- Footing of a small air-operated valve for pure water or nitrogen. The valve should be clamped together and tested on it before it goes into the machine.
- Datum: the valve's middle on the deck, y along its line.
- The valve's body is 40 x 60 (x, y), and its underside must lie 6 above the deck. Four M4 screws at x = ±15, y = ±15 pass down through the whole valve and end 4.4 below that underside. Springs under their heads pull with 400 N each.
- The deck is 2 thick, with M4 threads at (-15, -35) and (15, 35), reached from above.
- Pipe fittings stand out of both ends of the body along y, 19 across flats, centred 14 above the underside.
- The next valve's middle is 56 to the side.
- Dry, with an occasional drip. 240 a year.

The four long screws need threads that hold 400 N each for years, in a piece that can leave the deck with the valve. Plastic would creep, so I laser-cut the base from 304. The required height sets it at 6 mm, and the screws find 4.4 mm of thread in it, six turns.

It is 40 mm wide like the body, which keeps clear of the next valve. It is 80 mm long, so 10 mm show at each end. There two 4.5 mm holes at opposite corners take the screws into the deck. Their heads lie beside the fittings, not under them, so a key reaches them with the valve complete.

The valve can thus be tested on the bench and later swapped by undoing two screws, its pipe fittings and its air hose, without disturbing its clamping. The corners are rounded to 3 mm.

The model, in FreeCAD:

```python
"""Valve base."""

import FreeCAD as App
import Part
from FreeCAD import Vector


def paired(*points):
    """Each point on the left and on the right."""
    return [(side * x, y) for x, y in points for side in SIDES]


SIDES = (-1, 1)
CLEAR = {3: 3.4, 4: 4.5, 5: 5.5, 6: 6.6, 8: 9, 10: 10.5}
VALVE_SCREWS = paired((15, -15), (15, 15))
VALVE_BASE_L = 80
VALVE_BASE_T = 6
BASE_FIXINGS = [(-15, -35), (15, 35)]
VALVE_W = 40


def at(z, points):
    return [Vector(x, y, z) for x, y in points]


def drill(shape, places, d, depth):
    return shape.cut([Part.makeCylinder(d / 2, depth, p, Vector(0, 0, -1)) for p in places])


# the valve is screwed together on it and tested, before it goes on the deck
base = Part.makeBox(VALVE_W, VALVE_BASE_L, VALVE_BASE_T, Vector(-VALVE_W / 2, -VALVE_BASE_L / 2, 0))
base = base.makeFillet(3, [e for e in base.Edges if e.BoundBox.ZLength > VALVE_BASE_T / 2])
base = drill(base, at(VALVE_BASE_T, VALVE_SCREWS), 4, VALVE_BASE_T)
base = drill(base, at(VALVE_BASE_T, BASE_FIXINGS), CLEAR[4], VALVE_BASE_T)

result = base
Part.show(result)
```
